- Supports one edge of the plate under a small diesel power pack, inside a welded deck.
- Datum: front face of the rear cross tube. The next cross tube's face is 505 mm ahead. Both tubes are 45 mm high.
- The engine's plate lies on top from 155 to 495 mm and laps on by 31 mm. Its other edge rests on a rail level with the cross tubes.
- A tube that supports the oil tank butts against one side from 110 to 155 mm.
- Load: 1.2 kN at mid-span, being its share of pack and tank at three times their weight.
- Single-cylinder vibration, oil and rain.
- 200 a year.

Level tops matter more here than strength. The engine's plate has to lie flat on this member and on a rail at the cross tubes' height, so I use a section 45 mm high that finishes flush above and below.

A 45 x 45 x 3 hollow section in S355, sawn square to 505 mm, drops between the two cross tubes and is welded all round. At 1.2 x 505 / 4 = 152 N m it sees about 25 MPa, which leaves a wide margin for vibration at the welds. The 45 mm width leaves 14 mm beside the plate's 31 mm lap for a fillet weld. The tank's support meets a plain flat side.

There are no holes, so no water gets in once the ends are welded.

The model, in CadQuery:

```python
"""Engine bearer."""

import cadquery as cq

TUBE = 45
TUBE_WALL = 3
TUBE_R = 5
TANK_ROW = 1140
FRONT_ROW = 1690


def box_tube(w, h, wall, r, length):
    """Hollow section along x, centred."""
    bore = (
        cq.Workplane("XY")
        .box(length, w - 2 * wall, h - 2 * wall)
        .edges("|X")
        .fillet(r - wall)
    )
    return cq.Workplane("XY").box(length, w, h).edges("|X").fillet(r).cut(bore)


tube = box_tube(TUBE, TUBE, TUBE_WALL, TUBE_R, FRONT_ROW - TANK_ROW - TUBE)

result = tube
```
